Each end of a robot's top shelf rests on a support fixed to the inner wall of the frame.

Datum: the shelf's underside, at the middle of its end.
- The shelf is 12 mm acrylic. It slides in from the side, and is held by M4 threads in its underside at ±120 mm across, 12 mm in from the end.
- The wall lies 6.5 mm beyond the shelf's end at 7.5 mm height, and leans toward the shelf by 5.4 degrees as it rises.
- At that height the wall offers M4 threads at ±95 mm and M3 threads at ±150 mm.
- Trims leave 320 mm of the wall free.
- Load: 125 N, all dishes standing at one end.
- The shelf is removed for washing and warms by up to 30 degrees. Fixings should be out of sight when it is in.
- 400 a year.

An angle along the wall does the job, laser-cut from 3 mm aluminium and bent once. It is 316 mm long, to fit between the trims.

Its leg leans 5.4 degrees with the wall, while the ledge stays level and reaches 24 mm inward, 18 of them under the shelf. Only 3.5 mm remain between leg and shelf, so the wall screws are countersunk. The M4 sink is 2.25 mm deep, and that sets the 3 mm sheet; strength doesn't, as 125 N × 24 mm on 474 mm³ is only 6 MPa. The shelf's end hides the screws. Their holes begin as little as 1.7 mm from the bend, which would pull them out of shape, and the M4 sinks run 0.5 mm into it; so all four are drilled and countersunk after bending, not laser-cut.

The two ledge holes are 5.5 mm for M4 screws. Over 30 degrees the acrylic grows about 0.6 mm more than the frame between its two ends, 0.3 mm at each; the holes leave 0.75.

The part in CadQuery (millimetres):

```python
"""Top rail, drawn at the rear end. The origin is the centre of the frame's ring: the brief's datum lies at y = 186.5, z = 131.
The liner is the frame's inner wall, and the rims are its trims."""

import math
import cadquery as cq

RING_Z = 781
OVAL = [(1480, 6), (400, 20), (150, 75), (260, 90)]  # radius, and the angle at which each arc ends
M3_SINK = 6.8
M4_SINK = 9
BLOCK_X = 150
SHELF_T = 12
SHELF_TOPS = (924, 685)
RAIL_HALF, RAIL_T, RAIL_LEDGE, RAIL_RISE, RAIL_SCREW_DROP = 158, 3, 24, 6, 4.5  # the rails' screws lie so far under a shelf's top, hidden by its end
SHELF_PLAY, SHELF_SCREW, SHELF_HOLE = 6, (120, 12), 5.5  # play to the liner; screws: x, and from the shelf's end; the wide hole lets the acrylic grow
TUBE_X = 95
CLEAR = {3: 3.4, 4: 4.5, 5: 5.5, 6: 6.6, 8: 9}


def sin(degrees):
    return math.sin(math.radians(degrees))


def cos(degrees):
    return math.cos(math.radians(degrees))


def tan(degrees):
    return math.tan(math.radians(degrees))


def corners(x, y):
    return [(x, y), (-x, y), (-x, -y), (x, -y)]


def oval(angle, out=0):
    """y and z of the rear half of the oval, where its normal stands at angle."""
    y, z, start = 0, 0, 0
    for radius, end in OVAL:
        y += radius * (cos(max(start, min(abs(angle), end))) - cos(end))
        z += radius * (sin(max(start, min(abs(angle), end))) - sin(start))
        start = end
    return y + out * cos(angle), math.copysign(z, angle) + out * sin(angle)


def oval_angle(z):
    """The angle at which the liner's face is at height z above the floor."""
    low, high = -90, 90
    for _ in range(40):
        middle = (low + high) / 2
        low, high = (middle, high) if RING_Z + oval(middle)[1] < z else (low, middle)
    return middle


def shelf_half(top):
    """Half the length of an upper shelf: it passes between the rims."""
    return round(min(oval(oval_angle(z))[0] for z in (top, top - SHELF_T)) - SHELF_PLAY, 1)


def shelf_holes(top):
    return corners(SHELF_SCREW[0], shelf_half(top) - SHELF_SCREW[1])


def on_wall(angle, out, height):
    """y and z at a height on the rail's wall, which is square to the oval's normal."""
    y, z = oval(angle, out)
    return y + (z - height) * tan(angle), height


def wall_end(angle, out):
    """y and z of the wall's upper end."""
    y, z = oval(angle, out)
    return y - RAIL_RISE * sin(angle), z + RAIL_RISE * cos(angle)


RAIL_HOLES = ((TUBE_X, 4), (BLOCK_X, 3))  # x and thread of the screws into the wall
top = SHELF_TOPS[0]

angle, ledge = oval_angle(top - RAIL_SCREW_DROP), top - SHELF_T - RAIL_T / 2 - RING_Z
heel = on_wall(angle, -RAIL_T / 2, ledge)[0]
outer = on_wall(angle, 0, ledge - RAIL_T / 2)
inner = on_wall(angle, -RAIL_T, ledge + RAIL_T / 2)

# The bent sheet; the inside radius is one thickness
rail = (
    cq.Workplane("YZ")
    .polyline([
        (heel - RAIL_LEDGE, ledge - RAIL_T / 2),
        outer,
        wall_end(angle, 0),
        wall_end(angle, -RAIL_T),
        inner,
        (heel - RAIL_LEDGE, ledge + RAIL_T / 2),
    ])
    .close()
    .extrude(RAIL_HALF, both=True)
    .edges("|X").edges(cq.selectors.NearestToPointSelector((0, *outer))).fillet(2 * RAIL_T)
    .edges("|X").edges(cq.selectors.NearestToPointSelector((0, *inner))).fillet(RAIL_T)
)

# Screws into the wall; the heads also need room in the bend
wall = cq.Plane(origin=(0, *oval(angle, -RAIL_T)), xDir=(1, 0, 0), normal=(0, -cos(angle), -sin(angle)))
for (x, d), sink in zip(RAIL_HOLES, (M4_SINK, M3_SINK)):
    places = [(x, 0), (-x, 0)]
    rail = (
        rail.copyWorkplane(cq.Workplane(wall))
        .pushPoints(places)
        .cskHole(CLEAR[d], sink, 90, depth=2 * RAIL_T)
        .pushPoints(places)
        .circle(sink / 2)
        .cutBlind(2 * RAIL_T)
    )

# Screws into the shelf
rail = (
    rail.copyWorkplane(cq.Workplane("XY", origin=(0, 0, ledge + RAIL_T / 2)))
    .pushPoints(shelf_holes(top)[:2])
    .hole(SHELF_HOLE, 2 * RAIL_T)
)

result = rail
```
